The outer end of every drone arm carries a green signal lamp for the pilot, and this part covers the lamp, holds its board and closes the arm's clamp barrel against spray. From the barrel's end face inwards, the 35 mm bore is split lengthwise by a 1 mm slit on each side, has an opening 20 mm wide in its top from 5 to 18 mm for the motor's leads, which must stay free, and ends at a rubber bung 16.5 mm deep. The round lamp board is 30 mm across and 1.6 mm thick, its LEDs face outwards, branches and rough handling will hit the lamp, and 12,000 are wanted a year.

It must pass light and survive knocks, which points to polycarbonate. A lens, a board seat and a plug in one piece are injection moulded, parted at the shoulder where the lens meets the barrel.

The spigot is 34.8 mm across, for a bonded fit, and 16 mm long. It ends 0.5 mm short of the bung and so covers the barrel's slits from inside, all but a hole of 0.5 by 1 mm in each, which a dab of neutral-cure silicone against the bung must close. A notch 20 mm wide and 11 mm long in its upper side leaves the lead opening free.

The board drops into a recess just over 30 mm wide and rests on a step level with the barrel's end. Outside, a head with a 38 mm rim overlaps the bore's edge and rises to a crown 20 mm out, with a 1.8 mm wall at its top. A hollow tab, 20 mm wide, reaches 28 mm below the axis, and the gate is on its end, away from the crown.

Beyond a rim 2 mm thick at the barrel, the head steps in to 33 mm across and rises with a degree of draft until it meets the crown's curve, which leaves a 2.2 mm wall without an undercut. At 38 mm all the way, its ring would be 4.7 mm thick under the 1.8 mm crown, and the tab's 1.8 mm walls would freeze before they had fed it, which leaves sinks and voids. The tab's hollow follows the head's round at 18 mm from the axis, just clear of the spigot, which leaves 3.7 to 4 mm there, and a solid rib at least 4 mm thick runs through the hollow from the gate to the head, to feed it.

The model, in CadQuery:

```python
"""Lamp lens. Drawn from the end face of the clamp barrel: z points outward and x down, where its tab reaches."""

import math
import cadquery as cq

TUBE_D = 35
DRAFT = 1
GLUE_GAP = 0.1
CLAMP_END = 41
WIRE_WINDOW = (23, 36, 20)
LENS_D, LENS_L, LENS_BARREL, LENS_WALL = 38, 20, 9, 1.8
LENS_SPIGOT = 16  # it ends 0.5 mm short of the tube's bung, and covers the barrel's slits up to there
LENS_TAB = (20, 28, 12)  # width, depth below the axis, length
LENS_RIM, LENS_HEAD_D = 2, 33  # beyond its rim the head steps in, so that its wall is nearly as thin as the crown's
TAB_CORE_R, TAB_RIB = 18, 4  # the tab's hollow stays clear of the spigot, and its rib feeds the head from the gate
LAMP_BOARD_D = 30


def turned(points):
    """A solid of revolution: (radius, height) points about Z."""
    return cq.Workplane("XZ").polyline(points).close().revolve(360, (0, 0, 0), (0, 1, 0))


def crown(radius, rise, top):
    """The ball that rises so far over a circle of that radius, up to top."""
    ball = (radius**2 + rise**2) / (2 * rise)
    foot = math.degrees(math.asin((ball - rise) / ball))
    return cq.Workplane("XY").sphere(ball, angle1=foot, angle2=90).translate((0, 0, top - ball))


def rounded(depth, width, radius):
    """A rounded rectangle that reaches from the axis to that depth along x."""
    return cq.Sketch().push([(depth / 2, 0)]).rect(depth, width).reset().vertices().fillet(radius).reset()


r, spigot, seat = LENS_D / 2, TUBE_D / 2 - GLUE_GAP, LAMP_BOARD_D / 2
wide, deep, long = LENS_TAB

# the tab's hollow, round the head and on both sides of the rib
rib = cq.Workplane("XY").rect(2 * deep, TAB_RIB).extrude(long, taper=-DRAFT)
hollow = (
    cq.Workplane("XY")
    .placeSketch(rounded(deep - LENS_WALL, wide - 2 * LENS_WALL, 1.5))
    .extrude(long - LENS_WALL, taper=2)
    .cut(turned([(0, 0), (TAB_CORE_R, 0), (TAB_CORE_R + 0.2, long), (0, long)]))
    .cut(rib)
)

tab = cq.Workplane("XY").placeSketch(rounded(deep, wide, 3)).extrude(long, taper=2)

# a notch under the barrel's opening for the leads
notch = (
    cq.Workplane("XY", origin=(-r, 0, -LENS_SPIGOT))
    .rect(r, WIRE_WINDOW[2])
    .extrude(LENS_SPIGOT + WIRE_WINDOW[1] - CLAMP_END, taper=DRAFT)
)

lens = (
    turned([(0, -LENS_SPIGOT), (spigot - 0.15, -LENS_SPIGOT), (spigot, 0), (r, 0), (r - 0.3, LENS_BARREL), (0, LENS_BARREL)])
    .union(crown(r - 0.3, LENS_L - LENS_BARREL, LENS_L))
    .cut(turned([(LENS_HEAD_D / 2, LENS_RIM), (r + 1, LENS_RIM), (r + 1, LENS_L), (LENS_HEAD_D / 2 - 0.3, LENS_L)]))  # trims the crown's foot too
    .union(tab)
    .cut(turned([(0, -LENS_SPIGOT), (seat + 0.25, -LENS_SPIGOT), (seat + 0.1, 0), (seat - 0.7, 0), (seat - 0.9, LENS_BARREL + 3), (0, LENS_BARREL + 3)]))
    .cut(crown(seat - 0.9, LENS_L - LENS_WALL - LENS_BARREL - 3, LENS_L - LENS_WALL))
    .cut(hollow)  # the tab is cored from behind
    .cut(notch)
)

result = lens
```
